A guided vehicle tows carts by a vertical pin that rises into a socket. The pin's head must be a separate piece that can lift off the shank, so that it does not crush a finger as the pin goes down.

Heights count from the head's underside.

- Cart socket: a plain bore for a 50 mm head. At least 20 mm of height is free above the datum.
- The shank's end is 30 mm in diameter, with two flats 24 mm apart, and stands 4 mm above the datum. The cart's pull, up to 400 N sideways, must pass into it.
- A sprung 8 mm stem comes up through the shank, ending at 4 mm in an M5 tip 6.5 mm long, threaded over its last 5 mm. It holds the head and rises with it by 24 mm.
- The head is tightened from above, with the stem held from below.
- Constant rubbing and knocks, hands nearby, no paint.
- 400 a year.

The head has to lift freely yet take 400 N sideways, so the pull must not go through the M5 stem. A recess of 30.1 mm, 4 mm deep, sits over the shank's end to carry it. A 0.5 mm chamfer at its mouth guides the head back down.

For that, the stem needs more play than the recess, which has 0.07 mm a side on the shank, turned to 29.96. But the shank is still drawn with an 8 mm hole, where the stem, turned to 7.94, has only 0.03 and meets the pull first. Before the pins are made, the shank's designer must open that hole to 8.3 mm. The stem then has 0.18 a side, and the recess takes the pull.

The rim is 50 mm in diameter and 11 mm high, with 1 mm chamfers that lead it into the socket and spare fingers. On top stands a 4 mm boss milled to a 22 mm hexagon, so a spanner can tighten it from above. The total of 15 mm leaves 5 in the socket.

The M5 thread starts at the recess's floor and is blind; 1.8 mm stays closed above the drill's full width, and 0.5 above the point of a common 118 degree drill, so no water reaches the stem through the top. The recess is open below, and some can creep in there.

Paint would rub off, so it is stainless 303, which also turns well. Rim, recess and thread are cut in one chucking to run true, then the boss is finished and the head polished.

CAD program (CadQuery, mm):

```python
"""Pin head. Its skirt takes the cart's pull on the shank, once the stem's hole there is opened from 8 to 8.3 to keep the stem clear. turned: as it leaves the lathe, with its boss still round."""

import math

import cadquery as cq

PITCH = {3: 0.5, 4: 0.7, 5: 0.8, 6: 1, 8: 1.25, 10: 1.5, 12: 1.75}
LEAD = 0.5  # lead-in chamfer
PIN_D = 30
HEAD_D, HEAD_H, BOSS_D, BOSS_H = 50, 11, 26, 4
BOSS_FLATS = 22  # the boss takes a spanner
HEAD_SEAT = 4
STEM_THREAD = (5, 6.5)
HEAD_TAP = 7.8


def barrel(d, z0, z1):
    """A cylinder along z."""
    return cq.Workplane("XY").workplane(offset=z0).circle(d / 2).extrude(z1 - z0)


def core(d):
    """The tap drill of a coarse thread."""
    return {8: 6.8, 12: 10.2}.get(d, round(d - PITCH[d], 1))


turned = False

head = (
    barrel(HEAD_D, 0, HEAD_H)
    .edges("%CIRCLE")
    .chamfer(1)
    .union(barrel(BOSS_D, HEAD_H, HEAD_H + BOSS_H).faces(">Z").edges().chamfer(1))
    .cut(barrel(PIN_D + 0.1, 0, HEAD_SEAT))
    .faces("<Z")
    .edges(cq.selectors.RadiusNthSelector(0))
    .chamfer(LEAD)
    .cut(barrel(STEM_THREAD[0], HEAD_SEAT, HEAD_SEAT + HEAD_TAP))
    .cut(barrel(core(STEM_THREAD[0]), HEAD_SEAT, HEAD_H + BOSS_H - 1.8))
)
if not turned:
    head = head.cut(
        cq.Workplane("XY")
        .workplane(offset=HEAD_H)
        .circle(HEAD_D / 2)
        .polygon(6, BOSS_FLATS / math.cos(math.pi / 6))
        .extrude(BOSS_H)
    )

result = head
```
